Cables and air tubes rise through the middle of a robot's first joint, where a hollow gear shaft and pulley turn at up to 4,800 rpm. This part keeps them off those turning walls. It is fixed to the slow turntable above; 300 a year. Taking the turntable's flat seat as datum, a 27 mm bore leads down from it, followed by the 29 mm bore of the gear and pulley. The pulley ends 69.5 mm below the seat, and its screw heads 72.5 mm below. The seat has three M3 threads on a 38 mm circle, inside a ring of 7 mm screw heads on a 57 mm circle. The bundle is about 16 mm thick, and plugs of 13 × 10 mm must pass beside leads already in place.

The tube has to fit between a 29 mm bore that spins and a bundle that needs all the room it can get. An outside diameter of 26.9 mm enters the turntable's 27 mm bore and leaves about 1 mm all round to the fast shaft. A bore of 23 mm leaves a wall just under 2 mm.

I turn it from acetal rod. It is smooth against cable jackets, doesn't conduct, and is stiff enough at this wall. A lathe makes it without a mould, and the flange is drilled in a jig.

It reaches 74 mm below its seat, so it ends 1.5 mm past the pulley's screw heads and keeps the leads off them. The flange is 46 mm across, which clears the ring of screw heads by 2 mm, and 3 mm thick. Three 3.4 mm holes take its screws. The upper mouth is chamfered by 1 mm where the leads bend away. The inner edge of the lower mouth is rounded by 0.5 mm, because the leads can rub on it as they twist with the turntable, and a sharp corner would wear their jackets.

The model, in FreeCAD:

```python
"""J1 cable tube."""

import math
import FreeCAD as App
import Part
from FreeCAD import Vector


def polar(radius, angle):
    return radius * math.cos(math.radians(angle)), radius * math.sin(math.radians(angle))


def bolt_circle(pcd, count, first=0):
    return [polar(pcd / 2, first + 360 * k / count) for k in range(count)]


LEAD_IN = 0.5
CLEAR = {3: 3.4}
outer, bore, length, flange, thick = 27, 23, 74, 46, 3
screws = bolt_circle(38, 3, first=60)
MOUTH_ROUND = 0.5  # on the inner edge of the lower mouth, where the leads twist and rub


def turned(profile):
    """A solid of revolution about z from (radius, z) points."""
    points = [Vector(r, 0, z) for r, z in profile]
    face = Part.Face(Part.makePolygon(points + points[:1]))
    return face.revolve(Vector(0, 0, 0), Vector(0, 0, 1), 360)


def tube_profile(outer, bore, length, flange, thick):
    """The flange lies on z = 0; the tube lines the reducer's bore below it."""
    flange, outer, bore, c = flange / 2, outer / 2 - 0.05, bore / 2, LEAD_IN
    return [(flange, thick), (flange, 0), (outer, 0), (outer, c - length), (outer - c, -length), (bore, -length), (bore, thick - 1), (bore + 1, thick)]


piece = turned(tube_profile(outer, bore, length, flange, thick))

lower_mouth = [
    e for e in piece.Edges
    if isinstance(e.Curve, Part.Circle)
    and abs(e.Curve.Center.z + length) < 1e-4
    and abs(e.Curve.Radius - bore / 2) < 1e-4
]
piece = piece.makeFillet(MOUTH_ROUND, lower_mouth)

# flange screws
holes = [Part.makeCylinder(CLEAR[3] / 2, thick + 1, Vector(x, y, -0.5)) for x, y in screws]
result = piece.cut(holes)
Part.show(result)
```
